A cargo drone's 11.3 kg battery is lowered by hand between two guides, and this is one of them. It leads the pack in, carries half its weight and gives its catch an edge to hold.

Take as datum the top of the side beam, on its centre line, level with the pack's middle. Looking forward along the beam, the pack is on the left. The beam is 30 mm wide and 70 mm high, with M4 threads 19 and 40 mm back along it. From 3.5 mm back, and on forwards, a casting 59 mm wide covers the beam and stands 3 mm higher; its M4 thread is 20 mm forward and 21 mm toward the pack. Across the casting, from 1.7 mm back to 9.7 mm forward, runs a bridge 56 mm wide that rises 13 mm above the datum, with an M6 screw head on it 22 mm to each side. The pack's end channel is 66 mm wide and 10 mm deep. Its floor is 49 mm from the datum, and it is closed 40 mm above. A sprung barb in its middle, 22 mm wide, stands 1.9 mm off the floor and must catch an edge 65 mm below. A 3 g landing puts 166 N on each guide. Outdoor use; 4000 a year.

The pack needs a tongue in its channel that is also a shelf and a catch. An upright plate 65.7 mm wide leaves 0.15 mm a side. It ends 40 mm up, where the channel's closed end rests on it, and 65 mm down.

Four ribs carry the plate's load back to the frame, and their front edges run 0.15 mm off the channel's floor. The barb snaps under the two inner ribs, 1.75 mm deep; the plate, 5 mm off the floor there, is out of its reach. In the top 20 mm the plate narrows by 6 mm a side, and the ribs slope back, so a pack lowered askew finds its way.

One foot stands on the beam with two screws and one on the casting with a third, each 4 mm thick. Below the feet the ribs reach back beside beam and casting, which stop the tongue from tipping under the offset weight.

Glass-filled nylon, injection moulded, gives a tough sliding face and all these ribs in one piece. The plate is 3.4 mm thick at beam level and thins both ways for draft.

The part in FreeCAD (millimetres):

```python
"""Battery guide A."""

import math
import FreeCAD as App
import Part
from FreeCAD import Vector

UP, DOWN = Vector(0, 0, 1), Vector(0, 0, -1)
SIDES = (1, -1)
DRAFT = 1.5


def tan(degrees):
    return math.tan(math.radians(degrees))


ARM_Z = 690
CROSS_H = 38
HORN_W = 59
BEAM_X = 197
BEAM_W = 30
BEAM_H = 70
FRAME_TOP = ARM_Z + CROSS_H
BEAM_TOP = ARM_Z + BEAM_H / 2
PACK = (316, 152, 279)
PACK_Y = 164
PACK_LEDGE = 765
PACK_CHANNEL = (10, 66)
GUIDE_BOTTOM, GUIDE_SCREW_YS, GUIDE_HORN_SCREW, GUIDE_FOOT = 660, (124, 145), (176, 184), 4
GUIDE_WALL = 3.4
GUIDE_RIBS = (9, 30)
GUIDE_PLAY = 0.15
GUIDE_LEAD = (6, 20)
GUIDE_DRAFT = 0.6
GUIDE_FACE = PACK[0] / 2 - PACK_CHANNEL[0] + GUIDE_PLAY - BEAM_X


def bosses(points, d, z0, z1, draft=DRAFT):
    """Round bosses or cored holes, d across at z0 and narrowing toward z1."""
    height, way = abs(z1 - z0), UP if z1 > z0 else DOWN
    return [Part.makeCone(d / 2, d / 2 - height * tan(draft), height, Vector(x, y, z0), way) for x, y in points]


def rounded(middle, size, radius, z):
    """A rectangular wire with rounded corners, at height z."""
    x, y = middle
    dx, dy = size[0] / 2 - radius, size[1] / 2 - radius
    centres = [Vector(x + dx, y + dy, z), Vector(x - dx, y + dy, z), Vector(x - dx, y - dy, z), Vector(x + dx, y - dy, z)]
    arcs = [Part.makeCircle(radius, c, UP, 90 * i, 90 * i + 90) for i, c in enumerate(centres)]
    edges = []
    for arc, following in zip(arcs, arcs[1:] + arcs[:1]):
        start = arc.valueAt(arc.LastParameter)
        end = following.valueAt(following.FirstParameter)
        edges += [arc, Part.makeLine(start, end)]
    return Part.Wire(edges)


def pad(middle, size, radius, z0, z1, draft=DRAFT):
    """Rounded block, of that size at z0 and narrowing toward z1."""
    inset = abs(z1 - z0) * tan(draft)
    small = (size[0] - 2 * inset, size[1] - 2 * inset)
    return Part.makeLoft([rounded(middle, size, radius, z0), rounded(middle, small, radius - inset, z1)], True, True)


def outline(points):
    """A face through the points."""
    return Part.Face(Part.makePolygon(points + points[:1]))


def horn_foot(hand):
    """Middle and size of the guide's foot on the casting."""
    return (GUIDE_HORN_SCREW[0] - BEAM_X - 8, hand * (GUIDE_HORN_SCREW[1] - PACK_Y + 1)), (30, 22)


hand = 1

top, bottom, horn = PACK_LEDGE - BEAM_TOP, GUIDE_BOTTOM - BEAM_TOP, FRAME_TOP - BEAM_TOP
face, half = GUIDE_FACE, PACK_CHANNEL[1] / 2 - GUIDE_PLAY
lead, shoulder, lean = GUIDE_LEAD[0], top - GUIDE_LEAD[1], tan(GUIDE_DRAFT)
screws = [(0, hand * (y - PACK_Y)) for y in GUIDE_SCREW_YS]
drafted = [(side * (GUIDE_WALL / 2 - abs(z) * lean), z) for side in SIDES for z in (bottom, 0, top)[::side]]


def wall(edge):
    plate = outline([Vector(x, -5, z) for x, z in edge]).extrude(Vector(0, 10, 0))
    return plate.common(outline([Vector(-60, y, z) for y, z in drafted]).extrude(Vector(120, 0, 0)))


upright = wall([(side * y, z) for side in SIDES for y, z in [(half, bottom), (half, shoulder), (half - lead, top)][::side]])
part = upright.rotated(Vector(0, 0, 0), UP, 90).translated(Vector(face + lead, 0, 0))

pieces = []
for side, back, sole, toe in ((-1, -BEAM_W / 2 - GUIDE_PLAY, 0, 11), (1, -HORN_W / 2 - GUIDE_PLAY, horn, -16)):
    for y, crown in zip(GUIDE_RIBS, (top, shoulder + 2)):
        heel = [(back, sole + GUIDE_FOOT)] if side > 0 and crown == top else [(toe - 0.2, sole + GUIDE_FOOT + 1), (toe, sole + 1), (back, sole + 1)]
        rib = wall([(face, bottom), (face, crown - GUIDE_LEAD[1]), (face + lead - 1, crown), (face + lead + 3, crown), *heel, (back + bottom * lean, bottom)])
        pieces.append(rib.translated(Vector(0, hand * side * y, 0)))
pieces.append(pad((-12, (screws[0][1] + screws[1][1]) / 2 + hand * 2.5), (52, 42), 3, 0, GUIDE_FOOT))
middle, size = horn_foot(hand)
pieces.append(pad(middle, size, 1.5, horn, horn + GUIDE_FOOT))
part = part.multiFuse(pieces).removeSplitter()

holes = bosses(screws, 4.7, GUIDE_FOOT, 0)
holes += bosses([(GUIDE_HORN_SCREW[0] - BEAM_X, hand * (GUIDE_HORN_SCREW[1] - PACK_Y))], 5.2, horn + GUIDE_FOOT, horn)
for hole in holes:
    part = part.cut(hole)

result = part.removeSplitter()
Part.show(result)
```
